- Job: holds the outer rings of a ball screw's thrust bearings in their bracket. Each machine has three such screws.
- Datum: the rings' outer face, on the screw's axis.
- Rings: 80 mm outside, 67 mm inside, with 1 mm corners. The bracket's face lies 0.2 mm behind the datum.
- A rubber bumper of 68 mm diameter turns with the screw and starts 4 mm in front of the datum.
- Room: a switch bracket begins 58 mm from the axis. Screw heads on the ball nut come to 29 mm from the datum, on a 93 mm circle.
- Load: the rings push outward with up to 39.6 kN for short spells (70 N m x 2π x 0.9 / 0.01 m).
- Surroundings: oily, sheltered from coolant by way covers.
- Quantity: 120 a year.

The cap has to hold 39.6 kN and still let the bumper turn inside it. It is a plain ring of C45, turned from bar; at 120 a year a casting would save nothing.

- **Bore 71 mm:** it clears the bumper by 1.5 mm all round. The ring is pressed between 72 and 78 mm: 39,600 / (π/4 x (78² - 72²)) = 56 N/mm².
- **Flat inner face:** the bearing rings stand 0.2 mm proud of the bracket, so the screws press on the rings and not on the bracket.
- **Four M8 screws on a 96 mm circle:** each takes 9.9 kN, or 270 N/mm² on its 36.6 mm². The circle leaves 4 mm of bracket between thread and bearing seat.
- **Outside 112 mm:** it carries the 13 mm screw heads and ends 2 mm short of the switch bracket.
- **12 mm thick:** the heads then end at 20 mm, 9 mm short of those on the nut.

The part in FreeCAD (millimetres):

```python
"""Thrust cap."""

import math
import FreeCAD as App
import Part
from FreeCAD import Vector

DOWN = Vector(0, 0, -1)
CLEARANCE = {3: 3.4, 4: 4.5, 5: 5.5, 6: 6.6, 8: 9, 10: 11, 12: 13.5, 16: 17.5, 24: 26}
BUMPER_D = 68
THRUST_CAP_T = 12
THRUST_CLAMP = 0.2


def polar(radius, angle):
    return (radius * math.cos(math.radians(angle)), radius * math.sin(math.radians(angle)))


def bolt_circle(across, count, z, start=0):
    return [Vector(*polar(across / 2, start + 360 * k / count), z) for k in range(count)]


cap = Part.makeCylinder(112 / 2, THRUST_CAP_T)
cap = cap.cut(Part.makeCylinder((BUMPER_D + 3) / 2, THRUST_CAP_T))
cap = cap.makeChamfer(0.5, [e for e in cap.Edges if isinstance(e.Curve, Part.Circle)])

screw_holes = [
    Part.makeCylinder(CLEARANCE[8] / 2, THRUST_CAP_T + THRUST_CLAMP, p, DOWN)
    for p in bolt_circle(96, 4, THRUST_CAP_T, 45)
]
cap = cap.cut(screw_holes)

result = cap
Part.show(result)
```
